A small gear pump for water needs its lid, with the connections for both tubes. 100,000 a year.

Datum: the lid's inner face, at the midpoint between the two gear axes, which lie 3.5 mm either way along the long axis. The gears run against this face with only 0.1 mm to spare, so it must stay flat. An O-ring of 1.5 mm cord runs round both axes at a radius of 6 mm. It is squeezed by 0.33 mm and pushes the lid off all round. The pump's body is a rounded oblong, 23 × 16 mm, with an ear at each end that has a 1.75 mm pilot hole 12.9 mm from the midpoint, for a 2.2 × 6.5 mm tapping screw with a head of 4.2 mm.

The second gear's 1.5 mm pin stands 1 mm proud of the body. The chamber's ports lie 3.1 mm to either side of the long axis. The silicone tubes are 2 mm inside and 3.5 mm outside.

On one long side, beyond 6.1 mm from the axis, a fixed stop stands 5.75 mm off the datum. The lid should reach it to keep the pump from creeping off its motor. Pressure: 20 kPa.

Flatness decides this piece. It is held by a screw at each end, 25.8 mm apart, while the O-ring pushes it up in between. A bare plate of 2.1 mm would bow and open the gap at the gears. Two rims, 3.5 mm high, therefore run along the long sides and make the section there 5.6 mm deep. They stop short of the ears to leave room for the screw heads. One of them ends 0.15 mm from the fixed stop, so it also holds the pump on its motor.

The material is acetal, because a gear face slides on it in water.

Two spigots stand over the ports. They are 2.9 mm across for a 2 mm tube, 5 mm long, with a ridge of 0.05 mm and a 1 mm bore. At 20 kPa the stretched tube needs no clip.

A blind hole 1.2 mm deep takes the end of the pin, with a low boss behind it to keep the wall thick. The mould parts at the flat face, and pins in the core form the bores. The ridges on the spigots are undercuts in this mould, and acetal strips from solid steel at up to about 5%. A ridge of 0.1 mm would be too high, as 0.2 mm on 2.9 mm is 7%; at 0.05 mm it is 3.4%. The spigots can give only once their bores are empty. The core with its pins therefore stands in the fixed half, and the spigots lie in the moving half with the ejectors. As the mould opens, the ridges hold the lid in the moving half and the pins leave the bores; only then is the lid pushed out. The tube still holds, as 20 kPa pushes it off with only 0.13 N.

The part in build123d (millimetres):

```python
"""Pump cover. The origin is on the inner face at the first gear's axis, 3.5 mm from the brief's datum; x runs along the long axis toward the second gear's pin, z outward to the spigots."""

import math
from build123d import *

SIDES = (-1, 1)
DRAFT = 0.6
CLEAR_D = 2.4
WELL_D = 4.8
BARB_D = 2.9
BARB_L = 5
BARB_RIDGE = 0.05  # an undercut of 3.4%, which acetal strips once the pins have left the bores
BORE_D = 1
SHAFT_D = 1.5
MODULE = 0.5
TEETH = 14
CENTRES = MODULE * TEETH
PUMP_R = 8
COVER_T = 2.1
COVER_RIM = 3.5
RIM_R = 6.1
PORT_Y = 3.1
PUMP_SCREW = 12.9
PUMP_SCREWS = [(CENTRES / 2 + s * PUMP_SCREW, 0) for s in SIDES]


def lean(length, draft=DRAFT):
    return abs(length) * math.tan(math.radians(draft))


def turned(*profile):
    """A solid of revolution about Z from (radius, height) points."""
    return Solid.revolve(Face(Wire.make_polygon([(r, 0, z) for r, z in profile])), 360, Axis.Z)


def peg(tip, root, d, draft=DRAFT):
    """A boss or hole that is d across at its tip and widens by the draft toward its root."""
    way = Vector(root) - Vector(tip)
    plane = Plane(tip, z_dir=way)
    return Solid.make_cone(d / 2, d / 2 + lean(way.length, draft), way.length, plane) if draft else Solid.make_cylinder(d / 2, way.length, plane)


def peg_z(at, tip, root, d, draft=DRAFT):
    return peg((*at, tip), (*at, root), d, draft)


def stadium(length, width, at=(0, 0), angle=0):
    with BuildSketch() as s:
        with Locations(at):
            SlotOverall(length, width, rotation=angle)
    return s.face()


def barb(root, way):
    """A spigot for the tube, with a ridge and a lead-in."""
    r = BARB_D / 2
    return Plane(root, z_dir=way) * turned((0, -0.3), (r + 0.06, -0.3), (r, BARB_L - 2.2), (r + BARB_RIDGE, BARB_L - 1.9), (r - 0.15, BARB_L), (0, BARB_L))


def racetrack(radius):
    return stadium(CENTRES + 2 * radius, 2 * radius, (CENTRES / 2, 0))


def pump_outline():
    with BuildSketch() as s:
        add(racetrack(PUMP_R))
        add(stadium(2 * PUMP_SCREW + 5, 5, (CENTRES / 2, 0)))
    return s.face()


ports = [(CENTRES / 2, s * PORT_Y) for s in SIDES]
with BuildPart() as p:
    extrude(pump_outline(), COVER_T, dir=(0, 0, 1))
    with BuildSketch(Plane.XY.offset(COVER_T)):  # rims that keep it flat against the O-ring
        add(racetrack(PUMP_R - 0.1))
        add(racetrack(RIM_R), mode=Mode.SUBTRACT)
        Rectangle(50, WELL_D + 0.6, mode=Mode.SUBTRACT)
    extrude(amount=COVER_RIM, taper=1.5)
    add([peg_z((CENTRES, 0), COVER_T + 0.4, COVER_T, 3.4, 10), *(barb((*at, COVER_T), (0, 0, 1)) for at in ports)])
    add([peg_z(at, COVER_T + BARB_L, 0, BORE_D) for at in ports], mode=Mode.SUBTRACT)
    add([peg_z((CENTRES, 0), 1.2, 0, SHAFT_D + 0.05, 2), *(peg_z(at, 0, COVER_T, CLEAR_D, 0) for at in PUMP_SCREWS)], mode=Mode.SUBTRACT)

result = p.part
```
